- One of two upright rails that guide a fork carriage.
- Datum: top of the base plate, at the rail's foot.
- Carriage rollers of 85 mm diameter run inside it. The lowest centre is at 42.5 mm, the highest at 2,127.5 mm.
- Each roller presses with up to 20 kN, fore or aft. The two rails together take 13 kN m at the base.
- The rails' backs face each other, 170 mm apart, with a lift ram between them.
- A top plate is held by two M10 screws per rail, 70 mm apart.
- A cable bracket is held by one M6 screw, 50 mm up, on the side away from the forks.
- Left and right should be one piece.
- 300 a year.

The rollers need two facing tracks and the ram needs a flat back, which is a channel with its flanges outward. I use 130 x 55 mm with 22 mm walls. Its inside width is 86 mm, so an 85 mm roller has 1 mm of play.

Bending at the base is 6.5 kN m per rail. With the bracket's holes taken off, the section modulus is about 118 cm³, so S355 sees some 55 MPa.

The length is 2,190 mm: the highest roller reaches 2,170, and 20 mm stay as overrun.

The web's 22 mm gives room for two M10 threads in its top end, 22 deep, on its middle line. The M6 thread is made in both side faces, though only one is used. That way the same rail, turned round, serves left and right. Sawing and tapping are the only operations before welding.

CAD program (build123d, mm):

```python
"""Aux rail."""

import functools
import math
from build123d import *

UP = (0, 0, 1)
FRONT = (1, 0, 0)
REAR = (-1, 0, 0)
LEFT = (0, 1, 0)
RIGHT = (0, -1, 0)
PITCH = {3: 0.5, 4: 0.7, 5: 0.8, 6: 1.0, 8: 1.25, 10: 1.5, 12: 1.75, 16: 2.0, 20: 2.5, 24: 3.0}
TAP_DRILL = {3: 2.5, 4: 3.3, 5: 4.2, 6: 5.0, 8: 6.8, 10: 8.5, 12: 10.2, 16: 14.0, 20: 17.5, 24: 21.0}
CLEAR = {3: 3.4, 4: 4.5, 5: 5.5, 6: 6.6, 8: 9, 10: 11, 12: 13.5, 16: 17.5, 20: 22, 24: 25}
POINT = 0.5 / math.tan(math.radians(59))  # length of a drill's point, in diameters
S355 = "structural steel S355"
YELLOW = "#f9ac06 paint"


def at(x, y, z, way=UP):
    """A place whose z axis points that way."""
    return Location(Plane((x, y, z), x_dir={FRONT: LEFT, REAR: RIGHT}.get(way, FRONT), z_dir=way))


class Mount:
    """Where a screwed-on part sits: its places, the spots of its screws, their size and the thickness of its foot."""

    def __init__(self, places, spots, thread, foot):
        self.places, self.spots, self.thread, self.foot = places if isinstance(places, list) else [places], spots, thread, foot
        self.holes = [place * Pos(*spot) for place in self.places for spot in spots]
        self.heads = [hole * Pos(0, 0, foot) for hole in self.holes]


def two(x, y=0):
    return [(-x, -y), (x, y)]


def four(x, y):
    return [(-x, -y), (x, -y), (x, y), (-x, y)]


SOLE_Z = 400
SOLE_T = 30
AUX_RAIL, AUX_GAP, AUX_Z = dict(type="channel", w=130, h=55, wall=22), 85, (SOLE_Z + SOLE_T, 2620)  # 20 of overrun above rollers and chain
BRIDGE_T = 8
BRIDGE = Mount(at(0, AUX_RAIL["w"] / 2, 480, LEFT), two(AUX_GAP + AUX_RAIL["wall"] / 2), 6, BRIDGE_T)
AUX_TOP = Mount(at(0, 0, AUX_Z[1]), four(AUX_GAP + AUX_RAIL["wall"] / 2, 35), 10, 12)


def register(function, name, entry):
    piece = functools.cache(function)
    piece.name, piece.entry = name or function.__name__[5:].replace("_", " ").capitalize(), entry
    return piece


def made(material, finish, **more):
    return lambda function: register(function, None, {"folder": function.__name__[5:], "material": material, "finish": finish, **more})


def thread(place, d, length, male=False, pitch=None):
    """A thread that starts at the place and runs against its z axis."""
    return {"male": male, "d": d, "pitch": pitch or PITCH[d], "from": list(place.position), "to": list((place * Pos(0, 0, -length)).position)}


def outline(points, plane=Plane.XY):
    """A polygon; a third number rounds that corner."""
    with BuildSketch(plane) as sketch:
        with BuildLine():
            Polyline([p[:2] for p in points], close=True)
        make_face()
        for x, y, radius in [p for p in points if len(p) > 2]:
            fillet(sketch.vertices().sort_by_distance((x, y, 0))[0], radius)
    return Sketch([f if f.normal_at().dot(plane.z_dir) > 0 else -f for f in sketch.sketch.faces()])


def rectangle(u, v, radius=None):
    """The corners of a rectangle over the two spans."""
    return [(a, b, radius) if radius else (a, b) for a, b in ((u[0], v[0]), (u[1], v[0]), (u[1], v[1]), (u[0], v[1]))]


def stock(section):
    """The section of a rolled channel, or of a round or rectangular tube."""
    w, h, wall = section.get("w"), section.get("h"), section["wall"]
    with BuildSketch() as sketch:
        if section["type"] == "tube":
            Circle(section["d"] / 2)
            Circle(section["d"] / 2 - wall, mode=Mode.SUBTRACT)
        elif section["type"] == "box":
            RectangleRounded(w, h, section["r"])
            RectangleRounded(w - 2 * wall, h - 2 * wall, section["r"] - wall, mode=Mode.SUBTRACT)
        else:
            Rectangle(w, h, align=(Align.CENTER, Align.MIN))
            with Locations((0, wall)):
                Rectangle(w - 2 * wall, h, align=(Align.CENTER, Align.MIN), mode=Mode.SUBTRACT)
    return sketch.sketch


def lathe(profile, mode=Mode.ADD, place=Location()):
    """Revolves an (r, z) profile about the z axis of the place."""
    add(Solid.revolve(outline(profile, Plane.XZ).face(), 360, Axis.Z).moved(place), mode=mode)


def holes(places, d, depth=5000):
    """Through holes; depth limits them to the near wall."""
    with Locations(*places):
        Hole(d / 2, depth)


def blind_threads(places, d, depth):
    core, end = TAP_DRILL[d] / 2, depth + 3 * PITCH[d]
    for place in places:
        lathe([(0, 1), (d / 2, 1), (d / 2, -depth), (core, -depth), (core, -end), (0, -end - 2 * core * POINT)], Mode.SUBTRACT, place)


def foot(mount, w, h):
    """The foot of a bought unit, with its screw holes."""
    extrude(outline(rectangle((-w / 2, w / 2), (-h / 2, h / 2), 4)), mount.foot)
    holes(mount.spots, CLEAR[mount.thread])


@made(S355, YELLOW)
def make_aux_rail():
    with BuildPart() as part:
        extrude(stock(AUX_RAIL), AUX_Z[1] - AUX_Z[0])
        blind_threads([Pos(y, x - AUX_GAP, AUX_Z[1] - AUX_Z[0]) for x, y in AUX_TOP.spots if x > 0], 10, 22)
        for side, way in ((1, FRONT), (-1, REAR)):  # in both flanges, so that it serves left and right
            blind_threads([at(side * AUX_RAIL["w"] / 2, AUX_RAIL["wall"] / 2, BRIDGE.places[0].position.Z - AUX_Z[0], way)], BRIDGE.thread, 15)
    return part.part


result = make_aux_rail()
```
